Under the tip of a robot's outer arm a belt drive turns the tool shaft. It needs a guard that comes off from below. Origin: elbow axis at bench level; x toward the tool; mm.

- Mounting face z 232: an egg, 42 radius round x 222 and 45 round x 272, joined by arcs of 170 radius. M3 threads, 8 deep, at (313, 0), (248, ±41.5), (185.5, 0).
- Belt drive: lowest point z 218.7.
- Tool shaft axis x 275. Round it a Ø39 sleeve turns down to z 210, with a buffer below it to z 206. A Ø38 collar on the shaft rises to meet the buffer.
- A gauge bracket stays in place, 135° round the shaft from the front. Its eye, 13 wide, lies from 29.5 to 38.5 from the shaft axis and ends at z 182.5. Its stem, 9 wide, steps out to 43.5 at z 215. The gauge's cartridge is screwed into the eye once the guard is on.
- A fixed mark at the front must serve to set the tool shaft's angle.
- Indoors; 1,200 a year.

The guard is a shallow bowl with a spout, moulded in PC-ABS with a 2.4 mm wall, which thins to 1.9 mm round the screw pockets and 2 mm at the spout's rim. Its inner floor lies at z 217.4, 1.3 mm under the belt drive, and the sides lean 3 mm inward for release.

Round the tool shaft the spout hangs down to z 204. So it hides the buffer, and the collar enters it by 2 mm before it stops. Its bore narrows from 42 mm at the rim to 41.6 mm at the floor, and clears the turning sleeve by 1.3 mm. A tick, 1.2 mm wide and 0.6 mm deep at the rim, on the spout's front is the mark that the shaft's angle is set by.

The bracket stays on the arm, so the bowl must pass over it. A 21 × 16 mm window in the floor lets its eye and step through.

The four screws sit in pockets that flare outward, where a key reaches them from below. Each head bears on a 3 mm ledge under the mounting face, so the screws pull on solid plastic.

The part in OpenSCAD (millimetres):

```openscad
// Nose cover.

$fn = 96;
eps = 0.01;

ARM = 275;
CLEAR = 3.4;  // M3 clearance
NOSE_SEAM = 232;
NOSE_PLAN = [222, 42, 272, 45, 170];  // x and radius of each end, radius of the sides
NOSE_SCREWS = [[313, 0], [248, 41.5], [248, -41.5], [185.5, 0]];
BRACKET_ANGLE = 135;
MOULD_DRAFT = 0.7;
NOSE_UNDER = 215;
NOSE_WALL = 2.4;
NOSE_EDGE_R = 8;
NOSE_LEDGE = 229;
NOSE_POCKET_R = 4.2;
SPOUT = 204;
SPOUT_D = 46;
SPOUT_BORE = 42;
NOSE_POCKET_L = 12;
NOSE_POCKET_FLARE = 3;
SPOUT_FILLET = 3;
SPOUT_TICK = [1, 0.5];  // the tick that the tool shaft's angle is set by: width, depth before draft
NOSE_WINDOW = [37.5, 1.4, 21, 16, 1.5, 20];  // middle, size, corner and angle, as the bracket lies

function arc(r, from, to, x = 0, y = 0, steps = 32) =
    [for (i = [0:steps]) let (a = from + (to - from) * i / steps) [x + r * cos(a), y + r * sin(a)]];

function side_centre(x0, r0, x1, r1, side_r) =
    let (a = side_r - r0, b = side_r - r1,
         along = (a * a - b * b + (x1 - x0) * (x1 - x0)) / (2 * (x1 - x0)))
    [x0 + along, -sqrt(a * a - along * along)];

// Upright bosses or cored holes, of radius r0 at z0 and r1 at z1.
module cones(points, r0, z0, r1, z1) {
    for (p = points)
        translate([p[0], p[1], z0])
            cylinder(h = z1 - z0, r1 = r0, r2 = r1);
}

// Two circles on the x axis, joined by arcs.
module egg(x0, r0, x1, r1, side_r) {
    c = side_centre(x0, r0, x1, r1, side_r);
    a0 = atan2(-c[1], x0 - c[0]);
    a1 = atan2(-c[1], x1 - c[0]);
    hull()
        for (side = [0, 1])
            mirror([0, side, 0])
                polygon(concat(
                    arc(r1, 0, a1, x1),
                    arc(side_r, a1, a0, c[0], c[1]),
                    arc(r0, a0, 180, x0)));
}

// A level rectangle with round corners, that widens as it rises.
module tapered_block(width, height, r, depth, taper) {
    hull()
        for (x = [-1, 1], y = [-1, 1])
            translate([x * (width / 2 - r), y * (height / 2 - r), 0])
                cylinder(h = depth, r1 = r, r2 = r + depth * tan(taper));
}

module nose_slice(z, inset) {
    translate([0, 0, z])
        linear_extrude(eps)
            egg(NOSE_PLAN[0], NOSE_PLAN[1] - inset,
                NOSE_PLAN[2], NOSE_PLAN[3] - inset, NOSE_PLAN[4] - inset);
}

// The screws' pockets flare toward the outside.
module nose_pockets(z, grow, depth, taper) {
    r = NOSE_POCKET_R + grow;
    draft = depth * tan(taper);
    for (p = NOSE_SCREWS) {
        outward = p[1] != 0 ? 90 * sign(p[1]) : p[0] > ARM ? 0 : 180;
        translate([p[0], p[1], z - depth])
            rotate(outward)
                hull() {
                    cylinder(h = depth, r1 = r + draft, r2 = r);
                    translate([NOSE_POCKET_L, 0, 0])
                        cylinder(h = depth, r1 = r + NOSE_POCKET_FLARE + draft, r2 = r + NOSE_POCKET_FLARE);
                }
    }
}

module nose_bowl(wall) {
    lean = 3 / (NOSE_SEAM - NOSE_UNDER);
    above = wall > 0 ? 1 : 0;
    r = NOSE_EDGE_R - wall;
    angle = atan(lean);
    // the round edge meets the leaning wall at this height and inset
    middle = NOSE_UNDER + wall + r;
    edge_z = middle - r * sin(angle);
    edge_inset = wall + (NOSE_SEAM - edge_z) * lean;
    hull() {
        nose_slice(NOSE_SEAM + above - eps, wall - above * lean);
        for (p = arc(r, -90, -angle, steps = 16))
            nose_slice(middle + p[1], edge_inset + r * cos(angle) - p[0]);
    }
}

module spout() {
    slope = 0.25 / (NOSE_UNDER + 1 - SPOUT);
    angle = atan(slope);
    fillet_z = NOSE_UNDER - SPOUT_FILLET;
    fillet_x = SPOUT_D / 2 + slope * (fillet_z + SPOUT_FILLET * sin(angle) - SPOUT)
             + SPOUT_FILLET * cos(angle);
    translate([ARM, 0, 0])
        rotate_extrude()
            polygon(concat(
                [[0, SPOUT], [SPOUT_D / 2, SPOUT]],
                arc(SPOUT_FILLET, 180 - angle, 90, fillet_x, fillet_z, steps = 16),
                [[fillet_x, NOSE_UNDER + 1], [0, NOSE_UNDER + 1]]));
}

module nose_outside() {
    difference() {
        union() {
            nose_bowl(0);
            spout();
        }
        cones([[ARM, 0]], SPOUT_BORE / 2, SPOUT - 1, SPOUT_BORE / 2 - 0.2, NOSE_UNDER + NOSE_WALL + 1);
        nose_pockets(NOSE_LEDGE, 0, 20, 1);
        translate([ARM + SPOUT_D / 2, 0, NOSE_UNDER - 3])
            mirror([0, 0, 1])
                tapered_block(2 * SPOUT_TICK[1], SPOUT_TICK[0], 0.3, NOSE_UNDER - 2 - SPOUT, MOULD_DRAFT);
    }
}

module nose_room() {
    difference() {
        nose_bowl(NOSE_WALL);
        nose_pockets(NOSE_SEAM + 2, 1.8, 25, 1);
    }
    cones(NOSE_SCREWS, CLEAR / 2, NOSE_LEDGE - 1, CLEAR / 2 + 0.1, NOSE_SEAM + 1);
    translate([ARM, 0, NOSE_UNDER - 1])
        rotate(BRACKET_ANGLE)
            translate([NOSE_WINDOW[0], NOSE_WINDOW[1], 0])
                rotate(NOSE_WINDOW[5])
                    tapered_block(NOSE_WINDOW[2], NOSE_WINDOW[3], NOSE_WINDOW[4], NOSE_WALL + 4, 1);
}

difference() {
    nose_outside();
    nose_room();
}
```
